One of three star-connected phases in a 24 V wheel motor: 18 teeth inside 20 turning poles.
- Uses teeth 0, 1, 2 and 9, 10, 11. Insulated teeth are 7 mm wide; slots run from radius 26 to 38.8 mm, with 2.6 mm mouths. The core is 25 mm long, with 1 mm of insulation on each end. This is only 6.2 mm wide on each tooth, and the wire presses the slot liners' ends in over the core's edge.
- One turn on every tooth adds 1.31 V peak between lines at 500 rpm. Reach 500 rpm with 1 V in hand.
- 6.5 A rms continuous, 13 A in bursts.
- From the core's middle plane, coil ends may reach 17.6 mm on the cable side, where the sensor board's insulating sheet lies on them, and 20 mm on the other, where the ribs of the turning cover begin at 21 mm.
- The cable joins at radius 16 mm, 9 mm from that plane. The star wire lies at the other end, at radius 30.8 mm, 18.7 mm from the plane.
- Between cable and slot, the wire passes through a notch in the steel ring that lines the core's 44 mm bore. The notch is 14 mm wide, with its floor 7.5 mm from the plane. Inside the ring turns a boss of 37 mm diameter, from 12.7 mm outward.
- 60,000 a year.

Voltage fixes the turns: 17 give 22.3 V at 500 rpm, while 18 leave only 0.4 V. Current asks for all the copper that fits. Enamelled wire of 1.0 mm leaves about 0.2 mm between neighbouring coils at the slot floor, and 1.1 mm would use nearly all of that.

Each coil has eleven turns against the tooth and six in their grooves, which keeps the second layer low in a narrowing slot. The first coil has half a turn less, because the cable tail takes its place.

The next tooth is 200 electrical degrees on, so the middle coil of each three is wound backward. The opposite three repeat the first.

All six coils are one unbroken wire of about 7.8 m, so there is no joint inside the phase. The links between coils lie at the star end, which leaves the cable side flat, with its coil ends at 17.6 mm.

The model, in CadQuery:

```python
"""Phase winding."""

import math
import cadquery as cq

SLOTS = 18
LAMINATIONS = 50
LAMINATION_T = 0.5
TOOTH_W = 6.5
LINER_T = 0.25
WIRE_D = 1.04
WIRE_PITCH, WIRE_BEND = 1.06, 1.2
LAYER_TURNS = (11, 6)
LAYER_STEP = 0.9  # in the slots, where the second layer lies in the grooves of the first
COIL_RISE = 3.5  # of the first layer, over the stack's ends
CLIMB_LEVELS = (0.8, 1, 1.5)  # in layers above the first: the half turn that climbs to the second layer, and the next two
FIRST_TURN = 26.5  # from the axis
PHASE_COILS = ((0, 1), (1, -1), (2, 1), (9, 1), (10, -1), (11, 1))  # each coil's tooth and sense, in the order of winding
CROSSOVER_R = 23.9
LINK_LEVEL, CROSSOVER_LEVEL, STAR_LEVEL = 1.2, 2.3, 2.5  # in layers above the first
CROSSOVER_FALL = 0.45  # in layers a tooth, so that the three phases lie over one another
LAP_L = 5  # soldered to the star link
TAIL_TIP_R, TAIL_KNEE_R, TAIL_Z, TAIL_TOP = 15.5, 20.5, 9, 14.2
STACK_L = LAMINATIONS * LAMINATION_T
SLOT_PITCH = 360 / SLOTS
COIL_SIDE = TOOTH_W / 2 + LINER_T + WIRE_PITCH / 2  # middle of the first layer, beside the tooth
COIL_END = STACK_L / 2 + COIL_RISE  # and over its ends


def coil_turns(sense):
    """Two layers of turns round the tooth on X: the two ends of each half turn, at the height of its crown."""
    legs = [(FIRST_TURN + k * WIRE_PITCH / 2, 0) for k in range(2 * LAYER_TURNS[0])]
    legs += [(legs[-1][0] - k * WIRE_PITCH / 2, 1) for k in range(2 * LAYER_TURNS[1])]
    feet = [cq.Vector(along, (-1) ** k * sense * (COIL_SIDE + layer * LAYER_STEP), 0) for k, (along, layer) in enumerate(legs)]
    levels = [0] * (2 * LAYER_TURNS[0] - 1) + [*CLIMB_LEVELS] + [1] * 2 * (LAYER_TURNS[1] - 1)
    crowns = [cq.Vector(0, 0, (-1) ** k * (COIL_END + level * WIRE_PITCH)) for k, level in enumerate(levels)]
    return [(a + crown, b + crown) for a, b, crown in zip(feet, feet[1:], crowns)]


def on_tooth(tooth, x, y, z):
    """A point given for the tooth on X, turned to another tooth."""
    angle = math.radians(tooth * SLOT_PITCH)
    c, s = math.cos(angle), math.sin(angle)
    return cq.Vector(x * c - y * s, x * s + y * c, z)


def phase_corners():
    """A phase from its tail through six coils to the star point, as (corner, bend radius); the links lie at the far end."""
    link = lambda tooth, x, y, level: (on_tooth(tooth, x, y, -COIL_END - level * WIRE_PITCH), WIRE_BEND)
    way = []
    for (tooth, sense), (next_tooth, _) in zip(PHASE_COILS, PHASE_COILS[1:] + PHASE_COILS[-1:]):
        turns = coil_turns(sense)
        (first, second), last = turns[0], turns[-1][1]
        if not way:  # the tail for the cable's core takes the place of the first half turn
            turns = turns[1:]
            way += [(cq.Vector(x, second.y, z), WIRE_BEND) for x, z in ((TAIL_TIP_R, TAIL_Z), (TAIL_KNEE_R, TAIL_Z), (TAIL_KNEE_R, TAIL_TOP), (second.x, TAIL_TOP))]
        elif sense > 0:  # along the yoke, behind the first turn
            way += [link(tooth, FIRST_TURN - WIRE_D, -TOOTH_W / 2, 0), link(tooth, first.x, first.y, 0)]
        else:
            way += [link(tooth, first.x, first.y, LINK_LEVEL)]
        way += [(on_tooth(tooth, *corner.toTuple()), (b - a).Length / 2) for a, b in turns for corner in (a, b)]
        teeth_on = next_tooth - tooth
        if teeth_on == 0:
            way += [link(tooth, last.x, y, STAR_LEVEL) for y in (last.y, LAP_L / 2)]
        elif teeth_on == 1:
            way += [link(tooth, last.x, last.y, LINK_LEVEL)]
        else:
            way += [link(tooth, last.x, last.y, CROSSOVER_LEVEL)]
            way += [link(tooth + k, CROSSOVER_R, 0, CROSSOVER_LEVEL - k * CROSSOVER_FALL) for k in range(teeth_on)]
    return way


def phase_path():
    """The wire's middle line: straights and arcs in turn. Two corners with no straight between them make one half circle."""
    way = phase_corners()
    edges, here = [], way[0][0]
    for (before, _), (corner, radius), (after, _) in zip(way, way[1:], way[2:]):
        into, out = (corner - before).normalized(), (after - corner).normalized()
        setback = radius * math.tan(into.getAngle(out) / 2)
        begin = corner - into * setback
        if (begin - here).Length < 1e-5:
            edges.pop()
        else:
            edges.append(cq.Edge.makeLine(here, begin))
        here = corner + out * setback
        edges.append(cq.Edge.makeTangentArc(edges[-1].endPoint(), edges[-1].tangentAt(1), here))
    return [*edges, cq.Edge.makeLine(here, way[-1][0])]


path = phase_path()
result = (
    cq.Workplane("YZ", origin=path[0].startPoint().toTuple())
    .circle(WIRE_D / 2)
    .sweep(cq.Wire.assembleEdges(path), transition="transformed", clean=False)
)
```
